The middle body of a fanless servo motor holds the wound stator and joins the two bearing housings. Sizes run from its front joint face, z = 0, to the rear joint face at z = 58.

- Stator: steel, 118.1 mm outside, z = 12 to 57, 18 N m peak. Two slots in its rim, 3.1 wide at radius 56.3, at 0° and 180°, can take pins. It may run 80 K above assembly temperature.
- Winding ends reach radius 54 ahead of the stator, but 52.3 at 0° and 180°.
- Both housings have 123 bores, 5.5 deep, and seal on 1.5 mm O-rings. They line up the bearings, so mean play is 0.02 mm.
- M5 screws at radius 68: at both ends from 30° every 90°; at the rear also at 150° and 330°.
- Stay inside a 130 mm square and clear 13 mm screw heads on a 145 circle at 45°.
- Shed heat to still air at 40 °C, in coolant spray.
- 20,000 a year.

Everything but the ends is one constant section, so I extrude it in 6063-T6, which conducts heat well and needs no draft. It is 128 mm over the flats. The corners are scalloped at 15 mm radius for the mounting screws, and shallow grooves add surface.

The raw hole is 112 mm. Boring it to 118 mm from the rear leaves a 3 mm shoulder at z = 12 that stops the stator. The 0.1 mm shrink fit is lost at a uniform rise of 0.1 / (118 × 0.000011) = 77 K. Two inward ribs are therefore reamed for 3 mm dowels, which enter the stator's slots.

Each end has a turned spigot, 5 mm long, with an O-ring groove. The front one is 122.98 mm. The rear one is turned to 122.91 mm, because the stator's fit should swell it by about 0.07 mm; it is gauged after shrinking. Only 1.3 mm of wall is left under the rear groove. The M5 threads are 15 mm deep.

CAD program (CadQuery, mm):

```python
"""Frame."""

import math
import cadquery as cq

JOINT_PLAY = 0.02  # on the diameter; the body's joints line up the bearings, and are fine-turned to H6 and h5
PITCH = {2.5: 0.45, 3: 0.5, 4: 0.7, 5: 0.8, 10: 1.25}
CORD_ROOM = 1.2
CORD_SEAT = 2
FRAME_AT = 18
REAR_AT = 76
BODY_W, LOBE_W, SCALLOP_R, LOBE_EDGE_R = 128, 83, 15, 2
TIE_R, TIE_ANGLE = 68, 30
TIE_X, TIE_Y = TIE_R * math.cos(math.radians(TIE_ANGLE)), TIE_R * math.sin(math.radians(TIE_ANGLE))
TIES = [(TIE_X, TIE_Y), (-TIE_Y, TIE_X), (-TIE_X, -TIE_Y), (TIE_Y, -TIE_X)]
SHORT_TIES = [(TIE_X, -TIE_Y), (-TIE_X, TIE_Y)]
JOINT_D, JOINT_L, JOINT_GROOVE = 123, 5, 1.4  # spigots between the body's sections
FRAME_L = REAR_AT - FRAME_AT
FRAME_RAW_BORE = 112
DOWEL = (3, 30)
DOWEL_CIRCLE = 112.6
DOWEL_RIB_D = 7
SIDE_GROOVE_AT, SIDE_GROOVE_W, SIDE_GROOVE_DEPTH = 25.5, 8, 3.5
TOP_GROOVE_AT, TOP_GROOVE_PITCH, TOP_GROOVE_W, TOP_GROOVE_DEPTH = 12.5, 6.5, 4, 3
FRAME_THREAD = 15
SPIGOT_GROWTH = 0.07  # the rear spigot is turned so much smaller, and swells to its size when the stator is shrunk in beside it
STACK_AT = 30
STATOR_D = 118


def turned_by(points, angle):
    c, s = math.cos(math.radians(angle)), math.sin(math.radians(angle))
    return [(x * c - y * s, x * s + y * c, r) for x, y, r in points]


def slope(length, angle):
    return length * math.tan(math.radians(angle))


def round_corner(before, here, after, radius):
    """Start, middle and end of the arc that rounds a corner."""
    back, on = (before - here).normalized(), (after - here).normalized()
    half = back.getAngle(on) / 2
    leg, rise = radius / math.tan(half), radius / math.sin(half) - radius
    return [here + back * leg, here + (back + on).normalized() * rise, here + on * leg]


def outline(points, workplane):
    """A closed outline through corners (x, y, radius)."""
    places = [cq.Vector(x, y) for x, y, _ in points]
    arcs = [
        round_corner(places[k - 1], places[k], places[(k + 1) % len(places)], p[2])
        for k, p in enumerate(points)
    ]
    start, middle, end = arcs[0]
    wire = workplane.moveTo(start.x, start.y).threePointArc(middle, end)
    for start, middle, end in arcs[1:]:
        wire = wire.lineTo(start.x, start.y).threePointArc(middle, end)
    return wire.close()


def revolved(points):
    return cq.Workplane("XZ").polyline(points).close().revolve(360, (0, 0), (0, 1))


def ring(inside, outside, start, end):
    return revolved([(inside / 2, start), (outside / 2, start), (outside / 2, end), (inside / 2, end)])


def drill_depth(d, thread):
    return thread + 2 * PITCH[d]


def tapped(d, thread):
    """A blind tapped hole from z = 0 downwards."""
    core, deep = (d - PITCH[d]) / 2, drill_depth(d, thread)
    return revolved([(0, 0), (d / 2, 0), (d / 2, -thread), (core, -thread), (core, -deep), (0, -deep - slope(core, 31))])


def spigot_cut(d, length, face, way, inside, outside, growth=0):
    """A turned spigot and the face round it, from the spigot's tip outwards; way is 1 if it points to the rear."""
    r, tip = (d - growth - JOINT_PLAY) / 2, face + way * length
    return [(inside, tip), (r - 0.3, tip), (r, tip - way * 0.6), (r, face), (outside, face)]


def joint_groove(face, way):
    """Where a body spigot's O-ring lies along the axis."""
    return face + way * JOINT_GROOVE, face + way * (JOINT_GROOVE + CORD_SEAT)


def groove_cut(d, span):
    return ring(d - 2 * CORD_ROOM, d + 1, *span)


def outer_cut(path, z):
    """What a cut along path takes away, as far as the plane z."""
    return revolved([*path, (path[-1][0], z), (path[0][0], z)])


def inner_cut(path):
    """What lies between path and the axis."""
    return revolved([*path, (0, path[-1][1]), (0, path[0][1])])


LOBE_SWING_R = math.hypot(BODY_W, LOBE_W) / 2 + 1


def frame_section():
    b, w = BODY_W / 2, LOBE_W / 2

    def groove(at, width, depth, lean):
        return [(b, at - width / 2, 0.5), (b - depth, at - width / 2 + lean, 0.8), (b - depth, at + width / 2 - lean, 0.8), (b, at + width / 2, 0.5)]

    corner = [(b, w, LOBE_EDGE_R), (w, w, SCALLOP_R), (w, b, LOBE_EDGE_R)]
    side = [p for at in (-SIDE_GROOVE_AT, SIDE_GROOVE_AT) for p in groove(at, SIDE_GROOVE_W, SIDE_GROOVE_DEPTH, 0.6)]
    places = sorted(way * (TOP_GROOVE_AT + k * TOP_GROOVE_PITCH) for way in (-1, 1) for k in range(3))
    top = [p for at in places for p in groove(at, TOP_GROOVE_W, TOP_GROOVE_DEPTH, 0.3)]
    half = side + corner + turned_by(top + corner, 90)
    return half + turned_by(half, 180)


DOWELS = [(DOWEL_CIRCLE / 2, 0), (-DOWEL_CIRCLE / 2, 0)]


def frame_hollow():
    """The extrusion's hole, with a rib for each dowel."""
    return (
        cq.Sketch()
        .circle(FRAME_RAW_BORE / 2)
        .push(DOWELS)
        .circle(DOWEL_RIB_D / 2, mode="s")
        .reset()
        .vertices(">Y or <Y")
        .fillet(1)
        .reset()
    )


STATOR_STOP = STACK_AT - FRAME_AT
FRAME_FRONT = spigot_cut(JOINT_D, JOINT_L, 0, -1, FRAME_RAW_BORE / 2 - 1, LOBE_SWING_R)
FRAME_BACK = spigot_cut(JOINT_D, JOINT_L, FRAME_L, 1, FRAME_RAW_BORE / 2 - 1, LOBE_SWING_R, SPIGOT_GROWTH)
FRAME_BORE = [(STATOR_D / 2 + 0.4, FRAME_L + JOINT_L), (STATOR_D / 2, FRAME_L + JOINT_L - 1), (STATOR_D / 2, STATOR_STOP)]
FRAME_GROOVES = joint_groove(0, -1), joint_groove(FRAME_L, 1)

part = outline(frame_section(), cq.Workplane("XY", origin=(0, 0, -JOINT_L))).extrude(FRAME_L + 2 * JOINT_L)
part = part.cut(cq.Workplane("XY").placeSketch(frame_hollow()).extrude(FRAME_L + JOINT_L, both=True))

# Spigots with their O-ring grooves, and the stator's bore
part = part.cut(outer_cut(FRAME_FRONT, -JOINT_L - 1))
part = part.cut(outer_cut(FRAME_BACK, FRAME_L + JOINT_L + 1))
for span in FRAME_GROOVES:
    part = part.cut(groove_cut(JOINT_D, span))
part = part.cut(inner_cut(FRAME_BORE))

part = part.cut(cq.Workplane("XY").pushPoints(DOWELS).circle(DOWEL[0] / 2).extrude(FRAME_L + JOINT_L, both=True))

back_hole = tapped(5, FRAME_THREAD)
front_hole = back_hole.rotate((0, 0, 0), (1, 0, 0), 180)
for x, y in TIES:
    part = part.cut(front_hole.translate((x, y, 0)))
for x, y in TIES + SHORT_TIES:
    part = part.cut(back_hole.translate((x, y, FRAME_L)))

result = part
```
